A spring can that balances a robot's arm hangs between two posts and rocks through about 40°; one of these pins carries it on each side. Measured from the can's middle plane, the can has a plain bush of 40 mm bore, 25 mm long, from 140 to 165 mm. One post reaches from 168 to 210 mm, the other from 170 to 210 mm. Each has a Ø50 bore. Its outer face is milled to Ø102 and has four M8 threads on a 76 mm circle. The pins go in from outside once the can hangs in place. The can pulls with up to 35 kN, shared by both pins, and each arm stroke rocks it once. Dust and damp reach the pins. With two in each robot, 120 are needed a year.

Each pin carries 17.5 kN. On the bush that is 17,500 / (40 × 25) = 17.5 MPa. Where the journal meets the thicker part, 13.5 mm from the bush's middle, the bending moment is 236 N m, or 38 MPa in Ø40. Turned 42CrMo4 bears this with a wide margin. Blackening holds off rust only while it is oiled, and the bush wipes the oil off the journal. In the damp, a rusty journal would wear out the bush. So before the pin is made, its finish must change: the journal is hard-chromed, 0.03 mm thick, and ground to Ø39.94 over the chrome. The rest stays blackened and goes in greased.

The pin steps up outward, so that it can be pushed in from outside:

- a journal of Ø39.94, 26 mm long, with 0.06 mm of play in the bush;
- a spigot of Ø49.9, 44 mm long, which fills the post's bore and carries the load into it;
- a flange of Ø96 × 12 mm, with four 9 mm holes for the M8 screws.

The spigot ends 166 mm from the can's middle. This is 2 mm beyond one post, 4 mm beyond the other and 1 mm short of the can, so the can has a little room sideways but can't rub on the post.

The model, in build123d:

```python
"""Trunnion pin."""

import math
from typing import NamedTuple
from build123d import *

GLANDS = {2: (1.6, 2.7), 3: (2.4, 4)}  # an O-ring's cord: depth and width of its groove
PITCH = {3: 0.5, 4: 0.7, 5: 0.8, 6: 1, 8: 1.25, 10: 1.5, 12: 1.75, 16: 2, 20: 2.5}
CLEAR = {3: 3.4, 4: 4.5, 5: 5.5, 6: 6.6, 8: 9, 10: 11, 12: 13.5, 16: 17.5, 20: 22}
TAP_DRILL = {3: 2.5, 4: 3.3, 5: 4.2, 6: 5, 8: 6.8, 10: 8.5, 12: 10.2, 16: 14, 20: 17.5}
PLUG_PITCH = 1.5
PORT_THREAD = 16
UP = Plane.XY


def spigot_for(bore):
    """The size of a spigot for a milled or turned bore, whose tolerance grows with it."""
    return bore - (0.1 if bore <= 80 else 0.15 if bore <= 250 else 0.2)


def polar(radius, angle):
    return radius * math.cos(math.radians(angle)), radius * math.sin(math.radians(angle))


def ring(circle, count, first=0, centre=(0, 0)):
    """The places of a bolt circle."""
    return [(centre[0] + u, centre[1] + v) for u, v in (polar(circle / 2, first + 360 * k / count) for k in range(count))]


class Holes(NamedTuple):
    """Holes that enter at a station of a frame and run its way (+1 or -1)."""
    frame: Plane
    at: float
    way: int
    places: list
    d: float
    depth: float
    kind: str = "drilled"  # drilled, pointed, reamed, reamed blind, tapped, tapped through, or port


class Flat(NamedTuple):
    """A machined flat or pocket between two corners, cut from the station mouth down to floor."""
    frame: Plane
    mouth: float
    floor: float
    low: tuple
    high: tuple
    radius: float = 12


class Shape(NamedTuple):
    """A turned shape about z: steps (diameter, from, to) outside and inside, and grooves of the same form."""
    outside: list
    inside: list = []
    grooves: list = []
    edge: float = 0.5
    recesses: list = []  # grooves in the bore


class ORing(NamedTuple):
    """An O-ring about z, at a station. On a spigot, d is the bore that it seals. In a face, d is its own bore, and its groove runs the way +1 or -1."""
    d: float
    at: float
    way: int = 0
    cord: int = 3


LEAD_IN = 1


def spun(points):
    """The solid that an outline of (radius, z) makes about z."""
    return Solid.revolve(Face(Wire.make_polygon([(r, 0, z) for r, z in points])), 360, Axis.Z)


def long_port(holes):
    """A port through a thick wall is tapped only at its mouth."""
    return holes.kind == "port" and holes.depth > PORT_THREAD + 5


def drill_depth(holes):
    return holes.depth + 3 * PITCH[holes.d] if holes.kind == "tapped" else holes.depth


def ring_bore(o_ring):
    return o_ring.d if o_ring.way else o_ring.d - 2 * GLANDS[o_ring.cord][0]


def gland(o_ring):
    """The groove of an O-ring on a spigot: (diameter, from, to)."""
    half = GLANDS[o_ring.cord][1] / 2
    return ring_bore(o_ring), o_ring.at - half, o_ring.at + half


def cutters(feature):
    """The solids that a feature takes away."""
    if isinstance(feature, ORing):
        (deep, wide), (d, z0, z1) = GLANDS[feature.cord], gland(feature)
        r0, r1 = d / 2, feature.d / 2 + 1
        if feature.way:
            r0, r1, z0, z1 = (d + feature.cord - wide) / 2, (d + feature.cord + wide) / 2, feature.at, feature.at + feature.way * deep
        return [spun([(r0, z0), (r1, z0), (r1, z1), (r0, z1)])]
    if isinstance(feature, Flat):
        (u0, v0), (u1, v1) = feature.low, feature.high
        face = outline([(u, v, feature.radius) for u, v in ((u0, v0), (u1, v0), (u1, v1), (u0, v1))])
        return [feature.frame.location * Pos(0, 0, feature.floor) * Solid.extrude(face, (0, 0, feature.mouth - feature.floor))]
    if isinstance(feature, Holes):
        r, z, way = feature.d / 2, feature.at, feature.way
        points = [(0, z - way * 0.2), (r, z - way * 0.2), (r, z + way * feature.depth)]
        if feature.kind == "tapped":
            core = TAP_DRILL[feature.d] / 2
            points += [(core, z + way * feature.depth), (core, z + way * drill_depth(feature))]
        if long_port(feature):
            core, step = r - PLUG_PITCH / 2, z + way * PORT_THREAD
            points[2:] = [(r, step), (core, step), (core, z + way * feature.depth)]
        if feature.kind == "reamed blind":
            points += [(r - 0.15, z + way * feature.depth), (r - 0.15, z + way * (feature.depth + 0.5))]
        points.append((0, points[-1][1] + way * 0.6 * points[-1][0] * (feature.kind in ("pointed", "reamed blind"))))
    else:
        r, inner, out = feature.d / 2, feature.boss / 2, math.copysign(1, feature.mouth - feature.floor)
        points = [(inner, feature.floor), (r, feature.floor), (r, feature.mouth), (inner, feature.mouth)]
        if feature.rim is not None and feature.boss:
            points[3:] = [(inner - LEAD_IN, feature.mouth), (inner - LEAD_IN, feature.rim), (inner, feature.rim - out * LEAD_IN)]
        elif feature.rim is not None:
            points[2:3] = [(r, feature.rim - out * LEAD_IN), (r + LEAD_IN, feature.rim), (r + LEAD_IN, feature.mouth)]
    solid = spun(points)
    return [feature.frame.location * Pos(u, v) * solid for u, v in feature.places]


def machine(*features):
    """Cuts seats, flats, grooves and holes from the part that is being built."""
    for feature in features:
        add(cutters(feature), mode=Mode.SUBTRACT)


def contour(steps, edge, sign):
    """The (radius, z) corners of turned steps, with a chamfer on each edge that stands out. sign: 1 outside, -1 inside. A cone has two diameters."""
    ends = [(d if isinstance(d, tuple) else (d, d)) for d, _, _ in steps]
    points = []
    for k, ((d0, d1), (_, z0, z1)) in enumerate(zip(ends, steps)):
        broken = sign > 0 or d0 > CLEAR[16]  # a screw's hole keeps its sharp seat
        before = broken * sign * (d0 - ends[k - 1][1]) / 2 if k else edge
        after = broken * sign * (d1 - ends[k + 1][0]) / 2 if k + 1 < len(steps) else edge
        points += [(d0 / 2 - sign * edge, z0), (d0 / 2, z0 + edge)] if edge and before >= edge and d0 == d1 > 0 else [(d0 / 2, z0)]
        points += [(d1 / 2, z1 - edge), (d1 / 2 - sign * edge, z1)] if edge and after >= edge and d0 == d1 > 0 else [(d1 / 2, z1)]
    return [p for k, p in enumerate(points) if not k or math.dist(p, points[k - 1]) > 1e-6]


def turned(shape):
    z0, z1 = shape.outside[0][1], shape.outside[-1][2]
    with BuildPart() as part:
        with BuildSketch(Plane.XZ):
            Polygon((0, z0), *contour(shape.outside, shape.edge, 1), (0, z1), align=None)
        revolve(axis=Axis.Z)
        if shape.inside:
            bore = contour(shape.inside, shape.edge, -1)
            if shape.inside[0][1] > z0:  # a blind end is square
                bore[:2] = [(bore[1][0], bore[0][1])]
            if shape.inside[-1][2] < z1:
                bore[-2:] = [(bore[-2][0], bore[-1][1])]
            add(spun([(0, bore[0][1]), *bore, (0, bore[-1][1])]), mode=Mode.SUBTRACT)
        for d, a, b in shape.grooves:
            add(spun([(d / 2, a), (d, a), (d, b), (d / 2, b)]), mode=Mode.SUBTRACT)
        for d, a, b in shape.recesses:
            add(rod(UP, d, a, b), mode=Mode.SUBTRACT)
    return part.part


def rod(frame, d, z0, z1, place=(0, 0)):
    """A plain cylinder along a frame's axis."""
    return frame.location * Pos(*place, min(z0, z1)) * Solid.make_cylinder(d / 2, abs(z1 - z0))


def outline(points):
    """A face from corners (x, y) or (x, y, radius)."""
    face = Face(Wire.make_polygon([(p[0], p[1], 0) for p in points]))
    for p in points:
        if len(p) > 2 and p[2]:
            face = face.fillet_2d(p[2], [min(face.vertices(), key=lambda v: math.dist((v.X, v.Y), p[:2]))])
    return face if face.normal_at().Z > 0 else -face


BALANCER_Y = 200
TRUNNION_HALF = 165
POST_OUT = (368, 410)
TRUNNION_SEAT = 50


def drilled(blank, *features):
    with BuildPart() as part:
        add(blank)
        machine(*features)
    return part.part


TRUNNION_BUSH = (40, 44, 25)
TRUNNION_POST = POST_OUT[1] - BALANCER_Y
TRUNNION_PIN = Shape([(TRUNNION_BUSH[0] - 0.06, TRUNNION_HALF - TRUNNION_BUSH[2], TRUNNION_HALF + 1), (spigot_for(TRUNNION_SEAT), TRUNNION_HALF + 1, TRUNNION_POST), (96, TRUNNION_POST, TRUNNION_POST + 12)], edge=1)
TRUNNION_PIN_HOLES = Holes(UP, TRUNNION_POST + 12, -1, ring(76, 4, 45), CLEAR[8], 12)

result = drilled(turned(TRUNNION_PIN), TRUNNION_PIN_HOLES)
```
